- Job: grip smooth work by vacuum at the end of a robot arm, take up height differences of 11 mm, and spring back when vented.
- Datum: the holder's flat shoulder, facing down; the part's top bears on it.
- Connector on the centre line, unscrewed downward to change the cup: 5.5 mm plain stem with a 4 mm air passage. Its flange, 14 mm across and 2 mm thick, has its upper face 6.5 mm below the datum.
- Work side: a 40 mm sealing edge, for flat work or convex work of 120 mm radius and more.
- Room: 45 mm across, 40 mm down from the datum.
- Load: 42.4 N pull at -70 kPa; the supply can reach -95 kPa.
- Surroundings: indoors, 0 to 50 °C, mineral oil on some work.
- Fitted and changed by hand, without glue.
- 50,000 a year.

The wall must fold easily along its axis yet stay round under vacuum. I mould it in one piece from NBR, which stands the oil, at 50 Shore A.

Three folds with 0.8 mm cones give about 12 mm of free travel in a height of 35.5 mm. Ribs of 25 mm inner diameter stiffen the two upper roots and stack as the end stop. Four grooves under each rib let air into the fold below it, so that fold can reopen. The top fold has none, so its release is to be tested.

The lip thins to 0.4 mm. Its underside is hollowed by 1.8 mm at the lowest root, where work of 120 mm radius rises only 0.85 mm.

A 4.8 mm bore grips the stem with 15% stretch, and the flange seats in a 14 mm recess under 6.5 mm of rubber.

One core forms the whole inside, so no seam crosses a seal. The ribs stretch by 48% over its 37 mm crests, so the compound must resist tearing when hot. On held-down work the folds may still cave in before -95 kPa.

CAD program (CadQuery, mm):

```python
"""Suction cup. Z points up from the lip's sealing face at Z = 0; the brief's datum is the top, at Z = 35.5."""

import math
import cadquery as cq

CUP_D = 40  # lip and rims
LIP_EDGE = 0.4  # height of the lip's edge
LIP_LAND = 1.1  # smooth ring that seals on the work
THROAT_D = 28  # inside the lowest root
THROAT_Z = 1.8  # where the lip's hollow underside ends, clear of work of radius 100
THROAT_FILLET = 0.5
RIMS = 3
RIM_Z = 5.2  # lower edge of the lowest rim
RIM_PITCH = 7.3
RIM_H = 1.6
LEDGE_D = 37.4  # where the steep cones stand on the rims
LEDGE_FILLET = 0.3
CONE_SLOPE = 26  # degrees, of the flat cones
ROOT_D = 30.5  # where the cones meet each other
ROOT_FILLET = 0.5
CREST_FILLET = 0.5  # inside, behind each rim
WALL = 0.8  # the hinges between rims and ribs, thin so that they take little from the pull
RIB_D = 25  # stretches by less than half as it is stripped over the core
RIB_H = 3.5
RIB_DROP = 3  # from a root down to its rib's underside
RIB_FILLET = 0.8
VENTS = 4  # under each rib
VENT_R = 0.5
VENT_DEPTH = 0.4
VENT_END_D = 33  # centres of their round ends, past the ring on which the fold below bears
SHOULDER_D = 29.4
SHOULDER_Z = 25.5
NECK_D = 20
NECK_Z = 27
NECK_FILLET = 0.6
HEAD_D = 23.8
HEAD_Z = 29.8
HEAD_FILLET = 1.2
HEIGHT = 35.5
CEILING_D = 29  # its highest ring, where the upper rib comes to rest
CEILING_Z = 21  # at the recess; it thickens toward the neck, so that the shoulder can't turn inside out
CEILING_FILLET = 2
BORE_D = 4.8  # seals on a connector's stem of 5.5, which stretches it by 15%
RECESS_D = 14  # takes the connector's flange, put in through the lip
RECESS_Z = 29  # the flange bears here
RECESS_FILLET = 0.5
CONE_RISE = math.tan(math.radians(CONE_SLOPE))
ROOT_DROP = (CUP_D - ROOT_D) / 2 * CONE_RISE
RIM_EDGES = [(CUP_D / 2, RIM_Z + k * RIM_PITCH) for k in range(RIMS)]
ROOTS = [(ROOT_D / 2, z - ROOT_DROP) for _, z in RIM_EDGES]
LEDGES = [(LEDGE_D / 2, z + RIM_H) for _, z in RIM_EDGES]
RIB_LEVELS = [z - RIB_DROP for _, z in ROOTS[1:]]


def behind(start, end):
    """The line of the chamber that lies one wall behind a cone, as its height at the axis and its slope."""
    dx, dz = end[0] - start[0], end[1] - start[1]
    length = math.hypot(dx, dz)
    x, z = start[0] - WALL * dz / length, start[1] + WALL * dx / length
    return z - x * dz / dx, dz / dx


def at_diameter(line, diameter):
    level, slope = line
    return (diameter / 2, level + slope * diameter / 2)


def at_height(line, z):
    level, slope = line
    return ((z - level) / slope, z)


def crossing(below, above):
    return at_diameter(below, 2 * (above[0] - below[0]) / (below[1] - above[1]))


def profile(points, *fillets):
    """The polygon through these points, with fillets given as pairs of corners and radius."""
    sketch = cq.Sketch().polygon([*points, points[0]])
    for corners, radius in fillets:
        for corner in corners:
            sketch.reset().vertices(cq.selectors.NearestToPointSelector(corner)).fillet(radius)
    return sketch.reset()


def vent_groove():
    """The room of one groove, along X from a rib's inner edge."""
    return (
        cq.Workplane("XY")
        .moveTo(RIB_D / 2 - VENT_R, 0)
        .vLine(VENT_R)
        .hLineTo(VENT_END_D / 2)
        .tangentArcPoint((VENT_R, -VENT_R))
        .close()
        .revolve(360, (0, 0, 0), (1, 0, 0))
    )


# Lip, folds with their rims, top cone, shoulder, neck and head
lip = [(CUP_D / 2, 0), (CUP_D / 2, LIP_EDGE)]
folds = [corner for root, edge, ledge in zip(ROOTS, RIM_EDGES, LEDGES) for corner in (root, edge, (edge[0], ledge[1]), ledge)]
neck = [(NECK_D / 2, NECK_Z), (NECK_D / 2, HEAD_Z)]
head = [(HEAD_D / 2, HEAD_Z), (HEAD_D / 2, HEIGHT)]
outside = profile(
    [(0, 0), *lip, *folds, (SHOULDER_D / 2, SHOULDER_Z), *neck, *head, (0, HEIGHT)],
    (ROOTS, ROOT_FILLET),
    (LEDGES, LEDGE_FILLET),
    (neck, NECK_FILLET),
    (head[1:], HEAD_FILLET),
)
cup = cq.Workplane("XZ").placeSketch(outside).revolve(360, (0, 0, 0), (0, 1, 0))

# Chamber that follows the folds, with the connector's recess above it
flat = [behind(root, edge) for root, edge in zip(ROOTS, RIM_EDGES)]
steep = [behind(ledge, root) for ledge, root in zip(LEDGES, ROOTS[1:])]
roof = behind(LEDGES[-1], (LEDGES[-1][0] - 1, LEDGES[-1][1] + CONE_RISE))
crests = [crossing(below, above) for below, above in zip(flat, [*steep, roof])]
throat = [(THROAT_D / 2, THROAT_Z), at_diameter(flat[0], THROAT_D)]
lower_rib, upper_rib = (
    [at_height(below, z), (RIB_D / 2, z), (RIB_D / 2, z + RIB_H), at_height(above, z + RIB_H)]
    for below, above, z in zip(steep, flat[1:], RIB_LEVELS)
)
ceiling = at_diameter(roof, CEILING_D)
recess = [(RECESS_D / 2, CEILING_Z), (RECESS_D / 2, RECESS_Z)]
wall = [*throat, crests[0], *lower_rib, crests[1], *upper_rib, crests[2]]
chamber = profile(
    [(0, 0), (CUP_D / 2 - LIP_LAND, 0), *wall, ceiling, *recess, (0, RECESS_Z)],
    (throat, THROAT_FILLET),
    (crests, CREST_FILLET),
    (lower_rib + upper_rib, RIB_FILLET),
    ([ceiling], CEILING_FILLET),
    (recess, RECESS_FILLET),
)
cup = cup.cut(cq.Workplane("XZ").placeSketch(chamber).revolve(360, (0, 0, 0), (0, 1, 0)))

# Vent grooves under the ribs
for z in RIB_LEVELS:
    groove = vent_groove().translate((0, 0, z + VENT_DEPTH - VENT_R))
    for k in range(VENTS):
        cup = cup.cut(groove.rotate((0, 0, 0), (0, 0, 1), k * 360 / VENTS))

# Vacuum port
cup = cup.faces(">Z").workplane(origin=(0, 0, HEIGHT)).hole(BORE_D, HEIGHT - RECESS_Z)

result = cup
```
